A robot's upper arm is held between two plates, one on each side of the shoulder servo. On the front side, this part fills the space between the servo's idler horn and the arm plate.

- Horn: 26 mm across, 8 mm centring bore, 1.5 mm deep, eight M2.5 threads on a 22 mm circle.
- Arm plate: parallel to the horn's face and 5 mm from it, with an 8.2 mm central hole and the same eight holes. The screws pass through plate and spacer into the horn.
- Two fixed screw heads, 4.5 mm across, stand beside the horn, 17.1 mm from its axis. The part turns past them.
- Load: about 85 N sideways, when the arm is held straight out.
- Ten a year; dry.

The part has to hold the plate 5 mm from the horn, guide it on and pass 85 N between them, so it is a plain disc with a spigot on each face. Turning makes both spigots true to one axis, in aluminium, as the load is small.

The spigots are 7.92 mm in diameter and 1.2 mm high. They fit the horn's bore without reaching its bottom, and the plate's hole. The one in the horn places the spacer within 0.04 mm. The other has 0.14 mm of play each way in the plate's 8.2 mm hole, so it only guides the plate on. The screws, with 0.1 mm each way in their 2.7 mm holes, place the plate and clamp the faces together. An offset of 0.1 mm does no harm, as plate and horn turn as one.

The disc is 5 mm thick, as the gap is. Its diameter is a compromise. The eight 2.7 mm holes reach out to 12.35 mm from the axis and want metal round them, while the fixed screw heads begin at 17.1 - 2.25 = 14.85 mm. At 29 mm across, the disc leaves 2.15 mm outside the holes and 0.35 mm to the heads.

The model, in CadQuery:

```python
"""Horn spacer."""

import cadquery as cq

CLEAR = {2: 2.2, 2.5: 2.7, 3: 3.4, 4: 4.5, 5: 5.5, 6: 6.6}
LEAD_IN = 0.3
LARGE = dict(ring=22, screw=2.5, pilot=8)
PILOT_L = 1.2
SPACER_D = 29
SPACER_T = 5


def pilot(d):
    """The spigots that centre a hub on a horn or in a plate, one on each side of the spacer."""
    r = d / 2 - 0.04
    return (
        cq.Workplane("XY", origin=(0, 0, -PILOT_L))
        .circle(r)
        .extrude(SPACER_T + 2 * PILOT_L)
        .faces("<Z or >Z")
        .edges()
        .chamfer(LEAD_IN)
    )


spacer = (
    cq.Workplane("XY")
    .circle(SPACER_D / 2)
    .polarArray(LARGE["ring"] / 2, 0, 360, 8)
    .circle(CLEAR[LARGE["screw"]] / 2)
    .extrude(SPACER_T)
    .union(pilot(LARGE["pilot"]))
)

result = spacer
```
